Outer body of an air gripper's two soft fingers: 1,000 a year, one shape for both sides.

Frame: x out from the gripper's axis, y to the finger's back, z from mid-height, mm. Straight ahead is 45° from x towards −y.

- Inside: a thread-wound air tube from x 15, 15.5 × 15.2 at the root, centred on y 3.35, narrowing to a 9 round end near (42, −4). It curls towards −y as its back stretches.
- Round it: a steel collar at x 16 to 17.5, 17.3 × 17, with bare tabs 10 wide to z ±10.
- Root: seated on the flat face of a metal hub core at x 15, whose spigot, 13.7 × 13.4 and 5 long, fills the air tube's mouth. It lies between plates of radius 21, 15 apart, with beds 15.5 wide, 1 deep, centred likewise. The hub, a soft ring between them, opens from y −6.4 to 12.4.
- Goods 25 to 35 wide, gripped 35 or more out with up to 3.8 N, plus 0.8 N along z.
- Limits: 55 ahead, 40 either side.
- Wiped daily; no folds.

The back has to stretch with the air tube, so the body is very soft silicone, 15 Shore A. It is moulded over the wound tube and collar, which locks them in. The mould parts at mid-height, and the shape is the same above and below, so the finger can be turned over for the other side.

At 16.4 mm high it leaves a thin 0.6 mm cover over the winding. The palm is thicker and follows a hollow arc of 26 mm radius, with three rounded ribs 1.5 mm high for grip. The solid tip, 5.5 mm in radius, puts the pad 41 mm ahead of the axis. Two fingers stand 39.2 mm apart there, so a 35 mm part enters freely.

The root is 17.3 mm high for the 17 mm between the beds, and is squeezed when the plates close. A lip 3 mm wide hugs both rims and helps to carry the weight of the goods.

CAD program (CadQuery, mm):

```python
"""Finger."""

import math
import cadquery as cq

PLATE_D = 42
HUB_H = 15
BED_W = 15.5
BED_DEPTH = 1
FINGER_H, FINGER_EDGE_R = 16.4, 0.8
BACK_CENTRE, BACK_R, HEEL_ANGLE = (24.5, -12.5), 24.5, 120
PALM_CENTRE, PALM_R = (26, -32.5), 26
TIP_CENTRE, TIP_R = (47, -11.5), 5.5
RIBS, FIRST_RIB, RIB_STEP = 3, 10, 13  # degrees along the palm
RIB_R, RIB_H, RIB_BLEND = 2.2, 1.5, 1
LIP_W, LIP_H, LIP_EDGE_R, LIP_BLEND, LIP_PLAY = 3, 1, 0.7, 0.8, 0.05
LIP_ENDS, LIP_CORNER_R = (-8, 12.5), 1
SEAM_H, SEAM_PROUD = 0.3, 0.15
BACK_WALL, PALM_WALL, SIDE_WALL = 1.5, 3, 1.5  # liner, winding and skin together
CHAMBER_BACK, CHAMBER_BACK_R, CHAMBER_END_R, CHAMBER_EDGE_R = 10.2, 22, 3.8, 3.5
LINER_WALL = 0.6
THREAD_D = 0.3
WINDING_END = 34
CORE_FACE = 15  # the root seats here
CHAMBER_PALM = PALM_CENTRE[1] + PALM_R + PALM_WALL
NECK_Y = (CHAMBER_BACK + CHAMBER_PALM) / 2
SPIGOT_W, SPIGOT_H = CHAMBER_BACK - CHAMBER_PALM, FINGER_H - 2 * SIDE_WALL
ROOT_SIDES, ROOT_R = (-6.5, LIP_ENDS[1]), 1.5
FLANGE_T = 1  # behind the collar
COLLAR_T, COLLAR_RIM = 1.5, 1.2
TAB_W, TAB_H, TAB_R = 10, 1.5, 0.8
COLLAR_BACK = CORE_FACE + FLANGE_T
COLLAR_FRONT = COLLAR_BACK + COLLAR_T
HUB_SQUEEZE = 0.15  # of its wall into each plate, 2% in all, and of the fingers' roots all round, which shuts these joints


def polar(r, angle):
    """The vector of length r at an angle in degrees."""
    return cq.Vector(r * math.cos(math.radians(angle)), r * math.sin(math.radians(angle)), 0)


def meet(a, a_r, b, b_r):
    """The point a_r from a and b_r from b, on the left of the way from a to b."""
    along = b - a
    turn = math.acos((a_r**2 + along.Length**2 - b_r**2) / (2 * a_r * along.Length))
    return a + polar(a_r, math.degrees(math.atan2(along.y, along.x) + turn))


def back_angle():
    """The direction square to the straight part of the finger's back."""
    along = cq.Vector(TIP_CENTRE) - cq.Vector(BACK_CENTRE)
    return math.degrees(math.atan2(along.y, along.x) + math.acos((BACK_R - TIP_R) / along.Length))


def finger_slab(height, grown=0):
    """The finger's plan, grown all round: a round back that runs on a tangent into the tip, and a hollow, ribbed palm."""
    back, tip, palm = cq.Vector(BACK_CENTRE), cq.Vector(TIP_CENTRE), cq.Vector(PALM_CENTRE)
    back_r, tip_r, palm_r, rib_r = BACK_R + grown, TIP_R + grown, PALM_R - grown, RIB_R + grown
    normal = polar(1, back_angle())
    heel = back + polar(back_r, HEEL_ANGLE)
    tip_start = tip + normal * tip_r
    plan = (
        cq.Workplane("XY", origin=(0, 0, -height / 2))
        .moveTo(heel.x, heel.y)
        .threePointArc(back + cq.Vector(0, back_r, 0), back + normal * back_r)
        .lineTo(tip_start.x, tip_start.y)
    )

    # from the tip along the palm, each rib between two blends
    ribs = [palm + polar(PALM_R + RIB_R - RIB_H, 90 - FIRST_RIB - RIB_STEP * i) for i in reversed(range(RIBS))]
    for i, rib in enumerate(ribs):
        if i == 0:
            centre, r = tip, tip_r
            before = meet(tip, TIP_R + RIB_BLEND, rib, RIB_R + RIB_BLEND)
        else:
            centre, r = palm, palm_r
            before = meet(rib, RIB_R + RIB_BLEND, palm, PALM_R - RIB_BLEND)
        after = meet(palm, PALM_R - RIB_BLEND, rib, RIB_R + RIB_BLEND)
        for c, c_r, blend in [(centre, r, before), (rib, rib_r, before), (rib, rib_r, after), (palm, palm_r, after)]:
            plan = plan.tangentArcPoint(c + (blend - c).normalized() * c_r, relative=False)

    return (
        plan.tangentArcPoint(palm + (heel - palm).normalized() * palm_r, relative=False)
        .close()
        .extrude(height)
    )


def chamber(grown=0):
    """The air chamber, grown all round: straight from its mouth, then narrowing between back and palm to a round end.

    No section is larger than its mouth, so the finger slides off the mould's core.
    """
    palm, normal = cq.Vector(PALM_CENTRE), polar(1, back_angle())
    palm_r, end_r, back_y = PALM_R + PALM_WALL - grown, CHAMBER_END_R + grown, CHAMBER_BACK + grown
    reach = (cq.Vector(BACK_CENTRE) - palm).dot(normal) + BACK_R - BACK_WALL - CHAMBER_END_R
    ray = polar(1, back_angle() + math.degrees(math.acos(reach / (palm_r + end_r))))
    end = palm + ray * (palm_r + end_r)
    back_end = end + normal * end_r
    knee = cq.Vector(back_end.x - (back_y - back_end.y) * normal.y / normal.x, back_y, 0)
    bend = (CHAMBER_BACK_R + grown) * math.tan(math.radians(90 - back_angle()) / 2)
    height = SPIGOT_H + 2 * grown
    return (
        cq.Workplane("XY", origin=(0, 0, -height / 2))
        .moveTo(CORE_FACE, back_y)
        .lineTo(knee.x - bend, back_y)
        .tangentArcPoint(knee + (back_end - knee).normalized() * bend, relative=False)
        .lineTo(back_end.x, back_end.y)
        .tangentArcPoint(end - ray * end_r, relative=False)
        .tangentArcPoint(palm + cq.Vector(0, palm_r, 0), relative=False)
        .lineTo(CORE_FACE, palm.y + palm_r)
        .close()
        .extrude(height)
        .faces("|Z")
        .edges("not <X")
        .fillet(CHAMBER_EDGE_R + grown)
    )


def winding_room():
    """The winding runs from the collar to the liner's end."""
    far = cq.Vector(PALM_CENTRE) + polar(3 * PALM_R, 90 - WINDING_END)
    span = (
        cq.Workplane("XY", origin=(0, 0, -FINGER_H))
        .polyline([(COLLAR_FRONT, PALM_CENTRE[1]), PALM_CENTRE, (far.x, far.y), (COLLAR_FRONT, far.y)])
        .close()
        .extrude(2 * FINGER_H)
    )
    return chamber(LINER_WALL + THREAD_D).intersect(span)


def collar():
    """A ring round the liner with a tab for each plate."""
    neck = cq.Workplane("YZ", origin=(COLLAR_BACK, NECK_Y, 0))
    rim = LINER_WALL + COLLAR_RIM
    ring = (
        neck.box(SPIGOT_W + 2 * rim, SPIGOT_H + 2 * rim, COLLAR_T, centered=(True, True, False))
        .edges("|X")
        .fillet(CHAMBER_EDGE_R + rim)
    )
    tabs = (
        neck.box(TAB_W, HUB_H + 2 * (BED_DEPTH + TAB_H), COLLAR_T, centered=(True, True, False))
        .edges("|X")
        .fillet(TAB_R)
    )
    return ring.union(tabs)


def lip_slab(height, grown=0):
    """The lip hugs the rims of both plates. Its plan, grown all round."""
    ends = cq.Workplane("XY", origin=(0, LIP_ENDS[0] - grown, 0)).box(
        PLATE_D, LIP_ENDS[1] - LIP_ENDS[0] + 2 * grown, 2 * height, centered=(False, False, True)
    )
    return (
        cq.Workplane(cq.Plane(origin=(0, 0, -height / 2), xDir=(-1, 0, 0), normal=(0, 0, 1)))
        .circle(PLATE_D / 2 + LIP_W + grown)
        .circle(PLATE_D / 2 + LIP_PLAY - grown)
        .extrude(height)
        .intersect(ends)
        .edges("|Z")
        .fillet(LIP_CORNER_R + grown)
    )


def finger_blank():
    """The finger's outside."""
    inside = cq.Workplane("XY").cylinder(2 * HUB_H, PLATE_D / 2 + LIP_W / 2)
    lip = lip_slab(FINGER_H + 2 * LIP_H).faces("|Z").edges().fillet(LIP_EDGE_R)
    around_finger = cq.selectors.BoxSelector(
        (CORE_FACE, LIP_ENDS[0], -FINGER_H / 2 - 0.1),
        (PLATE_D / 2 + LIP_W + 1, LIP_ENDS[1], FINGER_H / 2 + 0.1),
        boundingbox=True,
    )
    blank = (
        finger_slab(FINGER_H)
        .faces("|Z")
        .edges()
        .fillet(FINGER_EDGE_R)
        .cut(inside)
        .union(lip)
        .edges(around_finger)
        .fillet(LIP_BLEND)
    )

    # the seam runs on over the lip, into the hub's
    seam = finger_slab(SEAM_H, SEAM_PROUD).cut(inside).union(lip_slab(SEAM_H, SEAM_PROUD))

    # the root fills the gate in the hub, and the beds in both plates
    beds = cq.Workplane("XY", origin=(CORE_FACE, NECK_Y, 0)).box(
        PLATE_D, BED_W, HUB_H + 2 * (BED_DEPTH + HUB_SQUEEZE), centered=(False, True, True)
    )
    root = (
        cq.Workplane("XY", origin=(CORE_FACE, sum(ROOT_SIDES) / 2, 0))
        .box(PLATE_D, ROOT_SIDES[1] - ROOT_SIDES[0], HUB_H + 2 * HUB_SQUEEZE, centered=(False, True, True))
        .edges("|Z")
        .fillet(ROOT_R)
        .union(beds)
        .intersect(cq.Workplane("XY").cylinder(2 * HUB_H, PLATE_D / 2 + LIP_W / 3))
    )
    return blank.union(seam).union(root)


def finger_insert():
    """What stands in the skin's mould: the liner on its mandrel, with tape, winding and collar."""
    return chamber(LINER_WALL).union(winding_room()).union(collar())


result = finger_blank().cut(finger_insert())
```
